A bevel pinion sits on a servo motor's shaft, and its depth in mesh is set by a spacer between the motor's flange and the machined face that it bolts to; nominally the gap is 0.5 mm, and 0.1 mm more or less changes the tooth play by about 0.014 mm. From the motor's axis, the flange is 80 mm square with its corners cut at 104 mm diameter, four M6 screws stand on a 90 mm circle on the diagonals, and an O-ring of 2 mm cord lies in a 78 mm counterbore, 1 mm deep in the bolted face, from which it must reach the flange. All this lies in a 112 mm bore, with oil inside the O-ring and possibly damp air outside; 1,500 are needed a year.

Thickness is the working dimension, so the piece is flat and comes straight from sheet. Laser cutting needs no die, and one outline can be cut from several gauges for the fitter to choose from. Brass doesn't rust in damp air.

The bore is 78 mm, level with the counterbore. The O-ring passes through it to the flange and is squeezed from 2 to 1.5 mm.

Across the flats the shim measures 84 mm. That leaves a strip 3 mm wide; cut to the flange's 80 mm it would be only 1 mm wide, and easily bent in handling. The corners follow the flange's 104 mm circle, 4 mm inside the surrounding bore. The 6.6 mm screw holes keep 2.7 mm of metal to the bore, so the ring stays closed and the screws locate it.

CAD program (build123d, mm):

```python
"""Motor shim. Its thickness is chosen to set the bevel gears' backlash."""

import math
from build123d import *

SHIM = 0.5
METRIC = {3: (0.5, 2.5, 3.4, 5.5, 2.5), 4: (0.7, 3.3, 4.5, 7, 3), 5: (0.8, 4.2, 5.5, 8.5, 4), 6: (1, 5, 6.6, 10, 5), 8: (1.25, 6.8, 9, 13, 6)}


def circle(radius, angles, centre=(0, 0)):
    return [(centre[0] + radius * math.cos(math.radians(a)), centre[1] + radius * math.sin(math.radians(a))) for a in angles]


MOTOR_SCREWS, MOTOR_TAP = circle(45, (45, 135, 225, 315)), (6, 12.5)
MOTOR_RING_D = 78
MOTOR_SHIM_SIZE = 84
MOTOR_SIZE = 80
MOTOR_CORNER_R = 52


def motor_flange_outline(size=MOTOR_SIZE):
    with BuildSketch() as outline:
        Rectangle(size, size)
        Circle(MOTOR_CORNER_R, mode=Mode.INTERSECT)
        with Locations(*MOTOR_SCREWS):
            Circle(METRIC[MOTOR_TAP[0]][2] / 2, mode=Mode.SUBTRACT)
    return outline.face()


with BuildPart() as shim:
    extrude(motor_flange_outline(MOTOR_SHIM_SIZE), amount=SHIM, dir=(0, 0, 1))
    Hole(MOTOR_RING_D / 2)

result = shim.part
```
